A plasma torch with a 50 mm barrel is held in a split clamp on a tilting head, and this is the removable half that fitters take off to change the torch. Measured from the barrel's axis, the fixed half ends in a flat face 1 mm short of the axis, with M6 threads at 35 mm to each side and 12 mm above and below the clamp's middle. Torch and lead weigh 5 kg and may act up to 300 mm from the clamp, tilted to 100 degrees; spatter and dust are about, and 30 a year are needed.

The load is light: 5 kg at 300 mm is 15 N m, or about 0.6 kN between the upper and lower screws, 24 apart. Low weight on the tilting head matters more, so the cap is milled from 6061.

Its flat face also stops 1 mm short of the axis. The closed clamp keeps a 2 mm gap, and the screws squeeze the barrel instead of the two faces.

The block is 90 wide and 44 high, with its back 36 from the axis. That leaves 11 of metal behind the barrel and lets M6 x 50 screws reach 13 into the fixed half. The 6.6 holes keep nearly 7 of wall to the bore. The two outer edges have a 4 mm radius.

The model, in build123d:

```python
"""Torch cap."""

from itertools import product as grid
from build123d import *

def span(size, middle=0):
    return middle - size / 2, middle + size / 2


def corners(a, b):
    """The four points of a rectangular hole pattern."""
    return list(grid(span(a), span(b)))


UP = (0, 0, 1)
EAST = (1, 0, 0)
NORTH = (0, 1, 0)
CLEAR = {3: 3.4, 4: 4.5, 5: 5.5, 6: 6.6, 8: 9, 10: 11, 12: 13.5, 16: 17.5, 20: 22}
TORCH_D = 50
CLAMP = (90, 44)
CLAMP_BOLTS = 70


def across(axis, level):
    """The sketch plane across an axis: (y, z) for X, (x, z) for Y, (x, y) for Z."""
    return {"X": Plane.YZ.offset(level), "Y": Plane.XZ.offset(-level), "Z": Plane.XY.offset(level)}[axis]


def pull(sketch, axis, reach, mode=Mode.ADD):
    extrude(sketch, reach[1] - reach[0], dir={"X": EAST, "Y": NORTH, "Z": UP}[axis], mode=mode)


def boss(axis, reach, d, points=((0, 0),), mode=Mode.ADD):
    with BuildSketch(across(axis, reach[0])) as plan:
        with Locations(*points):
            Circle(d / 2)
    pull(plan.sketch, axis, reach, mode)


def holes(axis, reach, d, points=((0, 0),)):
    boss(axis, reach, d, points, Mode.SUBTRACT)


def prism(axis, reach, outline, radius=0, mode=Mode.ADD):
    """An outline pulled along an axis; a corner (u, v, r) has a radius of its own."""
    with BuildSketch(across(axis, reach[0])) as plan:
        with BuildLine():
            Polyline(*[point[:2] for point in outline], close=True)
        make_face()
        for point in outline:
            if r := point[2] if len(point) > 2 else radius:
                fillet(plan.vertices().sort_by_distance((*point[:2], 0))[0], r)
    pull(plan.sketch, axis, reach, mode)


with BuildPart() as cap:
    prism("Z", span(CLAMP[1]), [(1, -CLAMP[0] / 2), (36, -CLAMP[0] / 2, 4), (36, CLAMP[0] / 2, 4), (1, CLAMP[0] / 2)])
    holes("Z", span(CLAMP[1]), TORCH_D)
    holes("X", (0, 36), CLEAR[6], corners(CLAMP_BOLTS, 24))

result = cap.part
```
